A microplate reader's drawer leaves its dark, 40 °C chamber through this end wall, which also carries the drawer's two rods.

Datum: the drawer's centreline on the deck, y towards the back.
- Rods: 7.98 mm, ends tapped M4, at y ±68, height 37, ending 3 mm beyond the wall's inner face. The rear one sets the line; the front one must settle parallel to it at assembly.
- Drawer: 116 mm wide, height 26 to 36. Its plate nest spans y -43.6 to 42.8; plates reach height 43.4.
- Hood: closes over y -101 to 102, height 74. Two M3 screws come down through it at y -85 and 72.
- Deck: two M4 screws come up through it at the same y.
- Carriage: stops against the inner face. A sprung 5 mm post at y -50, height 36 to 45, would then stand 8 mm past that face. Push it back 2.5 mm to free the plate; 3 mm is its limit.

Thickness available: 10 mm. Pressing 8 N on the plate, 161 mm outside, loads the wall with 8 x 478 / 317 = 12 N. Make 1,000 a year.

The load is only 12 N; what counts is where the rods and the post's stop lie. I mill the wall from 8 mm 6061, so that seats, window and stop share one reference, and anodise it black against stray light.

The rear rod sits in a round 8.02 mm seat, 3 mm deep, with 5 mm of metal behind it for its end screw. The front seat is a slot, 8.02 mm high and 9.02 mm wide. Height stays fixed, while the M4 screw in its 4.5 mm hole lets the rod float 0.25 mm sideways until the carriage has aligned it.

The window leaves 2 mm above and below the drawer and 2.5 mm at each side. Over the plate it rises to 50 mm, but its front corner stays standing to catch the post. A plain face would push the post back 8 mm, beyond its limit, so I sink a pocket 5.5 mm deep there. That leaves the 2.5 mm asked for. Threads in the top and bottom edges take the hood and deck screws.

The part in CadQuery (millimetres):

```python
"""Right wall. A corner left standing in the drawer's window stops the pusher's post, and so frees the plate.
The origin lies on the deck, in the middle of the wall's thickness, with the drawer's centreline at y = -60.
drawer_z, rod_z and deck_z are heights over a level 66 below the deck."""

import cadquery as cq

PITCH = {3: 0.5, 4: 0.7, 5: 0.8}
CLEAR = {3: 3.4, 4: 4.5}
lane = -60  # middle of the drawer's path
deck_z = 66
chamber_y = (-161, 42)
chamber_h = 74
end_t = 8
wall_screw_ys = (-145, 12)
drawer_z = 92
drawer_t = 10
drawer_half = 58
pusher_at = (-86, -18.9, 4)
pusher_post = (-5.5, -31)
pusher_stop = 5.5
rod_seat, rod_sunk = 8.02, 3
rod_y = 68
rod_z = 103


def span(middle, size):
    return middle - size / 2, middle + size / 2


def tapped(z, way, m, depth):
    """A blind thread, with the tap drill three pitches deeper."""
    places = cq.Workplane("XY", origin=(0, 0, z)).pushPoints([(0, y) for y in wall_screw_ys])
    thread = places.circle(m / 2).extrude(way * depth)
    drill = places.circle((m - PITCH[m]) / 2).extrude(way * (depth + 3 * PITCH[m]), combine=False)
    return thread.union(drill)


def wall_window(y, z, depth, r=4.5):
    """A round-cornered window, cut from the inner face."""
    return (
        cq.Workplane("XY", origin=(-end_t / 2, y[0], z[0] - deck_z))
        .box(depth, y[1] - y[0], z[1] - z[0], centered=False)
        .edges("|X")
        .fillet(r)
    )


# The outline, rod seats and edge threads that both ends of the chamber have.
# The rear rod is fixed; the front one floats sideways until the carriage has set it parallel.
inner_face = cq.Workplane("YZ", origin=(-end_t / 2, lane, rod_z - deck_z))
wall = (
    cq.Workplane("XY", origin=(0, chamber_y[0], 0))
    .box(end_t, chamber_y[1] - chamber_y[0], chamber_h, centered=(True, False, False))
    .edges("|X and >Z")
    .fillet(2)
    .cut(inner_face.pushPoints([(-rod_y, 0), (rod_y, 0)]).circle(CLEAR[4] / 2).extrude(end_t))
    .cut(inner_face.center(rod_y, 0).circle(rod_seat / 2).extrude(rod_sunk))
    .cut(wall_window(span(lane - rod_y, rod_seat + 1), span(rod_z, rod_seat), rod_sunk, 3.2))
    .cut(tapped(0, 1, 4, 9))
    .cut(tapped(chamber_h, -1, 3, 8))
)

(y0, y1), post = span(lane, 2 * drawer_half + 5), lane + pusher_at[1] + pusher_post[1]
low, step, high = (drawer_z + z - deck_z for z in (-2, drawer_t + 2, 24))
drawer_window = (
    cq.Workplane("YZ")
    .polyline([(y0, low), (y1, low), (y1, high), (post + 4.5, high), (post + 4.5, step), (y0, step)])
    .close()
    .extrude(end_t / 2, both=True)
    .edges(cq.selectors.NearestToPointSelector((0, post + 4.5, step)))
    .fillet(1)
    .edges("|X and (<Y or >Y or >Z)")
    .fillet(4.5)
)
post_window = wall_window((post - 6, post + 15), (drawer_z + 4, drawer_z + 24), pusher_stop)

result = wall.cut(drawer_window).cut(post_window)
```
